This is the power button on top of a toy drone, in the shell's own translucent colour. Heights are from the floor.

It slides in a vertical bore in the shell: 10.0 mm across at the top face (38.0), widening to 10.13 mm at the lower end (31.6), where the tube around it is 11.7 mm across. Below, on the same axis, a switch's plunger 2 mm across has its top at 28.0. It takes 4 N, travels 0.15 mm and springs back.

The button goes in from below before the shells close and must not fall out afterwards. Heights may add up 0.2 mm wrong either way, and that must never keep the switch pressed. Nor may a table, when the drone lies face down. We make 200,000 a year.

Matching the shell means the same translucent ABS, injection moulded. The gate sits on the edge of the flange, where nobody sees it.

The body follows the bore's taper with 0.125 mm of play a side and is guided over 5.9 mm, so it doesn't jam when pressed off centre. A flange 11.6 mm across, wider than the bore, keeps it in. Its top lies at 31.1, which leaves 0.5 mm of lost motion, more than the 0.2 mm of error.

The crown ends at 37.8, 0.2 mm under the shell's face. Turned over, the button drops by 0.5 mm and stands proud. A table then pushes it back only to 38.0, still 0.2 mm short of the switch, which just covers the error.

Inside it is hollow with walls of about 0.9 mm, so the crown won't sink, except in its middle. There a central stem, 2.2 mm thick at its root and so over twice the wall, will draw a shallow dimple. That mars only the looks, and the first mouldings will show how much. The stem tapers to 1.8 mm and meets the plunger at 28.0.

The part in CadQuery (millimetres):

```python
"""Button."""

from math import atan2, cos, radians, sin, tan
import cadquery as cq

WALL = 0.9  # the least that ABS fills
SLIP = 0.1
FINE_DRAFT = 0.6  # the bore's taper a side, in degrees
TOP_Z = 38
BUTTON_D = 10
BUTTON_PLAY = 0.25
BUTTON_CROWN = 0.3
BUTTON_SUNK = 0.2  # its crown lies under the shell's top face, so that a flat surface can't press it
GUIDE_Z, BUTTON_FLANGE_D, STEM_D = 31.6, 11.6, 2.2
BUTTON_FLOAT = 0.5  # lost motion above the switch, so that no tolerance can hold it pressed
BOARD_T = 0.8
BOARD_Z = 24.7
BOARD_TOP = BOARD_Z + BOARD_T
SWITCH_H = 2.5


def lean(height, angle):
    return height * tan(radians(angle))


def guide_r(z):
    """The bore that guides the button."""
    return BUTTON_D / 2 + lean(TOP_Z - z, FINE_DRAFT)


def make_button():
    stem_z, rim_z, flange_top = BOARD_TOP + SWITCH_H, TOP_Z - BUTTON_SUNK - BUTTON_CROWN, GUIDE_Z - BUTTON_FLOAT
    r, foot_r = (guide_r(z) - BUTTON_PLAY / 2 for z in (rim_z, flange_top))
    flange_z = flange_top - WALL
    crown_z = rim_z + BUTTON_CROWN
    crown_r = (r**2 + BUTTON_CROWN**2) / (2 * BUTTON_CROWN)
    half = atan2(BUTTON_CROWN, r)  # half the angle from the crown's top to its rim
    return (
        cq.Workplane("XZ")
        .moveTo(0, crown_z)
        .threePointArc((crown_r * sin(half), crown_z - crown_r * (1 - cos(half))), (r, rim_z))
        .lineTo(foot_r, flange_top)
        .lineTo(BUTTON_FLANGE_D / 2, flange_top)
        .lineTo(BUTTON_FLANGE_D / 2, flange_z)
        .lineTo(foot_r - WALL, flange_z)
        .lineTo(r - WALL - SLIP, rim_z - WALL)
        .lineTo(STEM_D / 2, rim_z - WALL + 0.2)
        .lineTo(STEM_D / 2 - 0.2, stem_z)
        .lineTo(0, stem_z)
        .close()
        .revolve(360, (0, 0, 0), (0, 1, 0))
    )


result = make_button()
```
